A robot's front axle rocks 6° each way about a lengthwise pivot, and this part is the front journal, which also keeps the axle in place lengthwise. It stands on the outer face of a 2 mm bracket cheek, whose 4.2 mm hole holds an M3 clinch nut from behind that fills 0.9 mm of its depth; an M3 screw from outside clamps the part. Starting at that face, the axle's lug and its bronze bush, bore 6 mm and outside diameter 8 mm, together take up 3 mm and need 0.4 mm of free play. Up to 35 N acts across the pivot and 15 N along it, indoors and dry, on each of the 10 made a year.

The screw must clamp hard while the axle stays free, so the clamping force has to pass through the sleeve and not through the lug. I turn it from 303 stainless steel, which runs well in bronze and does not rust.

The journal is 3.4 mm long: 3 mm for lug and bush, and 0.4 mm of play. Its diameter of 5.92 mm leaves 0.08 mm in the bush. The load of 35 N gives about 2 MPa on the bearing surface.

A spigot, 4.15 mm in diameter, centres the sleeve in the cheek's hole. The nut leaves 1.1 mm of depth there, so the spigot is 1 mm long and cannot hold the sleeve off its seat.

At the outer end a collar, 9 mm across and 1 mm thick, overlaps the 8 mm bush and stops the lug. The bore is 3.1 mm, a close fit on the M3 screw.

CAD program (CadQuery, mm):

```python
"""Locating sleeve."""

import cadquery as cq

SHEET = 2
CLINCH_HOLE = 4.2  # M3 self-clinching nut
LEAD_IN = 0.3
PIVOT_BORE = 6
PIVOT_RIM = 1
PIVOT_PLAY = 0.08
PIVOT_SLEEVE_BORE, SPIGOT_PLAY, SPIGOT_L, PIVOT_COLLAR_D, PIVOT_COLLAR_T = 3.1, 0.05, 1, 9, 1
PIVOT_END_PLAY = 0.4
LOCATING_SLEEVE_L = PIVOT_RIM + SHEET + PIVOT_END_PLAY
length = LOCATING_SLEEVE_L

sleeve = (
    cq.Workplane("XY")
    .circle((PIVOT_BORE - PIVOT_PLAY) / 2)
    .extrude(length)
    .faces("<Z")
    .edges()
    .chamfer(LEAD_IN)
)
spigot = (
    cq.Workplane("XY")
    .circle((CLINCH_HOLE - SPIGOT_PLAY) / 2)
    .extrude(-SPIGOT_L)
    .faces("<Z")
    .edges()
    .chamfer(LEAD_IN)
)
collar = cq.Workplane("XY", origin=(0, 0, length)).circle(PIVOT_COLLAR_D / 2).extrude(PIVOT_COLLAR_T)

result = (
    sleeve.union(spigot)
    .union(collar)
    .faces(">Z")
    .workplane(origin=(0, 0, 0))
    .hole(PIVOT_SLEEVE_BORE)
)
```
